Requirements for the piece that joins a gearmotor to a worm block in a camera lift. Datum: the worm's axis, at the block's rear face.

- Block: two M4 threads at 19.8 mm to each side, level with the axis.
- The worm's 24 mm bearing ends flush with that face. Its outer ring must be held there against 1.7 kN of thrust.
- The worm's 12 mm end stands out 7 mm and takes the motor's tang.
- Motor: 32 mm across, face 10 mm behind the block, pilot 20 x 2 mm, four M3 threads on a 26 mm circle at 45°.
- Torque up to 4.3 N m.
- Free space: 49 mm wide, 15 mm below the axis, 21 mm above.
- Dry, sealed housing. 150 a year.

Motor and block are 10 mm apart, so a solid plate of that thickness fills the gap. It is milled from 6061 aluminium, 48 x 30.3 mm, and stops 14.3 mm under the axis to stay out of what lies below.

Its through bore is 17.5 mm: wide enough for the worm's end, yet smaller than the 24 mm bearing, whose outer ring it backs. A recess of 20.04 mm centres the motor on the plate.

The motor's M3 screws go in from the block side. Their heads would foul the block, so they sink into 6 mm pockets and grip 4 mm of metal. The two M4 screws go in from the motor side; their heads pass the motor by 0.3 mm. Their 4.5 mm holes let the plate shift 0.25 mm each way, but the tang has only 0.05 mm a side in the worm's slot. So the motor first turns the unloaded worm slowly a few times with these two screws just snug, which lets the tang centre the plate; then it is stopped and they are tightened.

Each M4 takes 833 N of the thrust. Beside the bore, where 12.8 mm of width is left, the plate bends with about 833 x 12.8 / 200 = 53 MPa, a fifth of its yield.

The model, in build123d:

```python
"""Motor flange. Z runs from the block's rear face to the motor, and +Y points down."""

import math
from collections import namedtuple
from functools import cache
from build123d import *

CLEARANCE = {1.6: 1.8, 2: 2.4, 2.5: 2.9, 3: 3.4, 4: 4.5, 5: 5.5, 6: 6.6}  # ISO 273
SLIP = 0.04
X, Y, Z = Vector(1, 0, 0), Vector(0, 1, 0), Vector(0, 0, 1)
SIDES = (1, -1)  # left, right
MOTOR_D = 32
MOTOR_PCD = 26
MOTOR_PILOT = 20
MOTOR_GRIP = 4
BLOCK_W = 24
BLOCK_Z = -14.3
FLANGE_T = 10
FLANGE_SCREW_X = 19.8
Round = namedtuple("Round", "size")
Bevel = namedtuple("Bevel", "size")
CUT = Mode.SUBTRACT


def polar(radius, angle):
    return radius * math.cos(math.radians(angle)), radius * math.sin(math.radians(angle))


def circle_of(pcd, count, start=0):
    return [polar(pcd / 2, start + i * 360 / count) for i in range(count)]


def spot(at, out, x_dir=None):
    """A place whose z points out of the metal."""
    return Plane(origin=at, z_dir=out, x_dir=x_dir).location


def on_top(points, z):
    return [Pos(*p, z) for p in points]


def underneath(points, z):
    return [spot((*p, z), -Z) for p in points]


def outline(points, plane=Plane.XY):
    """A face through (u, v) points; a Round or Bevel after the two numbers breaks that corner."""
    corners, path = [Vector(*p[:2]) for p in points], []
    for before, corner, after, point in zip(corners[-1:] + corners, corners, corners[1:] + corners[:1], points):
        a, b = (before - corner).normalized(), (after - corner).normalized()
        half = math.radians(a.get_angle(b)) / 2
        if len(point) == 2:
            path.append([corner])
        elif isinstance(point[2], Bevel):
            path.append([corner + a * point[2].size, corner + b * point[2].size])
        else:
            back, rise = point[2].size / math.tan(half), point[2].size * (1 / math.sin(half) - 1)
            path.append([corner + a * back, corner + (a + b).normalized() * rise, corner + b * back])
    with BuildSketch(plane) as sketch:
        with BuildLine():
            for here, following in zip(path, path[1:] + path[:1]):
                if len(here) > 1:
                    Line(*here) if len(here) == 2 else ThreePointArc(*here)
                if (here[-1] - following[0]).length > 1e-6:
                    Line(here[-1], following[0])
        make_face()
    return sketch.sketch


def rect(u0, u1, v0, v1, radius=0):
    return [(u, v, Round(radius)) if radius else (u, v) for u, v in ((u0, v0), (u1, v0), (u1, v1), (u0, v1))]


def prism(axis, start, end, points, mode=Mode.ADD):
    """Extrudes an outline along X (points y, z), Y (x, z) or Z (x, y)."""
    plane = Plane.YZ if axis == X else Plane.XZ if axis == Y else Plane.XY
    extrude(outline(points, plane.offset(start * plane.z_dir.dot(axis))), end - start, dir=axis, mode=mode)


def turn(points, mode=Mode.ADD):
    """Revolves (diameter, z) points about Z."""
    revolve(outline([(p[0] / 2, *p[1:]) for p in points], Plane.XZ), Axis.Z, mode=mode)


@cache
def turned(*points):
    with BuildPart() as body:
        turn(points)
    return body.part


def put(body, places, mode=Mode.ADD):
    with Locations(*places):
        add(body, mode=mode)


def bore(places, *steps, over=0, lead=0):
    """A stepped hole with flat floors: (diameter, depth), widest first."""
    points, top = [(0, over)], over
    for d, depth in steps:
        points += [(d, -top if top != over else over), (d, -depth)]
        top = depth
    if lead:
        points[1:2] = [(steps[0][0] + 2 * lead, 0), (steps[0][0], -lead)]
    put(turned(*points, (0, -top)), places, CUT)


MOTOR_HOLES = circle_of(MOTOR_PCD, 4, 45)

with BuildPart() as flange:
    prism(Z, 0, FLANGE_T, rect(-BLOCK_W, BLOCK_W, -MOTOR_D / 2, -BLOCK_Z, 2))
    bore([Pos(0, 0, FLANGE_T)], (MOTOR_PILOT + SLIP, 2.2), (17.5, FLANGE_T), lead=0.3)
    bore(underneath(MOTOR_HOLES, 0), (6, FLANGE_T - MOTOR_GRIP), (CLEARANCE[3], FLANGE_T))
    bore(on_top([(s * FLANGE_SCREW_X, 0) for s in SIDES], FLANGE_T), (CLEARANCE[4], FLANGE_T))

result = flange.part
```
